Make 1,800 pistons a year for an air motor on oil-free air at 6.9 bar, working up to 60 °C inside. Each slides 17 mm in a 30 mm stainless liner and pushes with 490 N. Heights in mm are from the foot's face, where a hardened shoe meets a roller up to 8.5 off centre. The shoe is a disc 24 across and 3 thick, with a knurled stem 8.08 x 10, and must stay in the piston.

The seal is a PTFE ring, 30 outside and 2.1 wide with a 1 mm wall, over a 25 x 1.8 O-ring. Openings in the liner reach height 17.4 at the bottom of the stroke, and its bore ends at 23.9 at the top. The cap leaves room to 27, and to 28.5 within 12 mm diameter. Fitters must be able to pull the piston out from above.

Acetal slides on steel with only grease, is light, and turns quickly from rod. It also grows: about 0.11 mm more than the liner at 60 °C. The skirt is therefore 29.8 mm, which leaves 0.09 mm of play when hot.

The seal groove lies from 21 to 23.3 mm, so the ring stays above the liner's openings and below the end of its bore. Its 25 mm floor squeezes the O-ring from 1.8 to 1.5 mm behind the PTFE ring. Two shallow grooves lower down hold grease for the skirt.

A 24.1 mm socket lets the shoe's disc bed on its floor, so the 490 N averages little more than 1 MPa. With the roller 8.5 mm off centre the edge takes several times that, still far below acetal's strength. The knurled stem presses into an 8 mm hole. On the crown, a 10 mm boss jams an upside-down piston against the cap, and a screw in its blind M4 thread pulls the piston out.

The model, in FreeCAD:

```python
"""Piston."""

from math import radians, tan
import FreeCAD as App
import Part
from FreeCAD import Vector

BREAK = 0.3
CHAMFER = 0.5
CORNER_R = 0.4
DRILL_POINT = 140
M4 = (4, 0.7, 3.3)
BORE = 30
PISTON_L, PISTON_PLAY = 26.5, 0.2  # the acetal gains 0.11 on its liner at 60 C
PISTON_GROOVE_D, PISTON_GROOVE_W, PISTON_GROOVE_Z = 25, 2.3, 21
GREASE_GROOVE_D, GREASE_GROOVE_W, GREASE_GROOVE_ZS = 29, 2, (7, 14)
CROWN_BOSS_D, CROWN_BOSS_H = 10, 1.5  # with a piston upside down, the shaft can't be turned
PULLER_THREAD, PULLER_DRILL = 7, 9  # M4
SHOE_D, SHOE_T, SHOE_PROUD, SHOE_PLAY = 24, 3, 0.3, 0.1
STEM_D = 8
STEM_L = 10
PISTON_OUTSIDE = [
    (BORE - PISTON_PLAY, SHOE_PROUD, CHAMFER), (BORE - PISTON_PLAY, PISTON_L, CHAMFER),
    (CROWN_BOSS_D, PISTON_L, -CORNER_R), (CROWN_BOSS_D, PISTON_L + CROWN_BOSS_H, BREAK)]
PISTON_SOCKET = [
    (SHOE_D + SHOE_PLAY, SHOE_PROUD, BREAK), (SHOE_D + SHOE_PLAY, SHOE_T), (STEM_D, SHOE_T, CHAMFER), (STEM_D, SHOE_T + STEM_L + 1)]


def half_section(outline):
    """The face of a turned outline, to revolve about z; its square corners take a chamfer, or a fillet if negative."""
    points = [Vector(d / 2, 0, z) for d, z, *_ in outline]
    corners = []
    for i, (d, z, *edge) in enumerate(outline):
        p = points[i]
        if not edge:
            corners.append((p,))
            continue
        size = abs(edge[0])
        to_last = (points[i - 1] - p).normalize() * size
        to_next = (points[(i + 1) % len(points)] - p).normalize() * size
        start, end = p + to_last, p + to_next
        if edge[0] > 0:
            corners.append((start, end))
        else:
            centre = p + to_last + to_next
            corners.append((start, centre + (p - centre).normalize() * size, end))
    edges = []
    for i, corner in enumerate(corners):
        edges.append(Part.LineSegment(corners[i - 1][-1], corner[0]).toShape())
        if len(corner) == 2:
            edges.append(Part.LineSegment(*corner).toShape())
        elif len(corner) == 3:
            edges.append(Part.Arc(*corner).toShape())
    return Part.Face(Part.Wire(edges))


def turned(outline):
    """The solid of an outline revolved about z."""
    return half_section(outline).revolve(Vector(0, 0, 0), Vector(0, 0, 1), 360)


def to_axis(outline):
    """An outline closed along the axis."""
    return [(0, outline[0][1]), *outline, (0, outline[-1][1])]


def ring(inside, outside, z, width):
    """The outline of a plain ring, or of a groove."""
    return [(inside, z), (outside, z), (outside, z + width), (inside, z + width)]


def point_length(d, angle=DRILL_POINT):
    return d / 2 / tan(radians(angle / 2))


def drilling(d, depth, thread=None, mouth=0):
    """A drilled hole with its point, down from z = 0; thread: diameter and depth of its thread or counterbore; mouth: its chamfer."""
    wall = [(thread[0], -mouth), (thread[0], -thread[1]), (d, -thread[1])] if thread else [(d, -mouth)]
    if mouth:
        wall = [(wall[0][0] + 2 * mouth, 0), *wall]
    return turned([(0, 0), *wall, (d, -depth), (0, -depth - point_length(d))])


piston = turned(to_axis(PISTON_SOCKET[::-1] + PISTON_OUTSIDE))
piston = piston.cut(turned(ring(PISTON_GROOVE_D, BORE, PISTON_GROOVE_Z, PISTON_GROOVE_W)))
for z in GREASE_GROOVE_ZS:
    piston = piston.cut(turned(ring(GREASE_GROOVE_D, BORE, z, GREASE_GROOVE_W)))
# A cap screw in this blind hole pulls the piston out
puller_hole = drilling(M4[2], PULLER_DRILL, (M4[0], PULLER_THREAD), BREAK)
piston = piston.cut(puller_hole.translated(Vector(0, 0, PISTON_L + CROWN_BOSS_H)))

result = piston
Part.show(result)
```
